Five of these hold the push-button operators in the plastic panel of a crane control, so we need 100,000 a year.

- Operator shank: M22 x 1.5, threaded from the panel's underside to 7.5 mm below it.
- Neighbouring operators stand in a row at 32 mm pitch, each with its own nut, which may stop at any angle.
- Round bosses, 6.4 mm wide, stand beside the nuts; the nearest is centred 14 mm along the row and 14 mm across it from an operator.
- Tightening torque is 2 N m. It has to squeeze a thin rubber seal under the operator's flange, and must hold through vibration from −15 to +60 °C.

The fitter works from inside the open case with a socket. Live terminals at 250 V lie close below.

At 2 N m the clamp force is about 2000 / (0.2 x 22) = 455 N, which glass-filled nylon carries easily, and it insulates. The nut is moulded on a core that unscrews.

It is 5 mm high, so it has just over three turns of thread and leaves 2.5 mm of shank to spare.

The outside is an octagon, 27 mm across flats, which leaves 2.5 mm of wall at the flats. Over the corners it measures 29 mm, so two neighbours are always about 3 mm apart and a thin socket can get between them. A hexagon of the same 27 mm would measure 31.2 mm and leave 0.8 mm. The nearest boss stays about 2 mm clear. Corners are rounded 1 mm.

The model, in build123d:

```python
"""Panel nut, drawn upside down: z = 0 is the face against the panel's underside, and z points down into the case."""

from contextlib import contextmanager
from build123d import *

DRAFT = 0.6
SHANK_R = 11
NUT_H = 5


@contextmanager
def drafted(z0, z1, mode=Mode.ADD, angle=DRAFT, plane=Plane.XY):
    """A sketch at height z0, extruded to z1 and narrowing on the way by the draft angle."""
    base = plane.offset(z0)
    with BuildSketch(base) as sketch:
        yield sketch
    solids = [Solid.extrude(face, base.z_dir * (z1 - z0)) for face in sketch.sketch.faces()]
    if angle:
        solids = [s.draft(s.faces().filter_by(base, reverse=True), base, angle if z1 > z0 else -angle) for s in solids]
    add(solids, mode=mode)


with BuildPart() as p:
    with drafted(0, NUT_H) as s:
        RegularPolygon(13.5, 8, major_radius=False, rotation=22.5)
        fillet(s.vertices(), 1)
    Hole(SHANK_R)

result = p.part
```
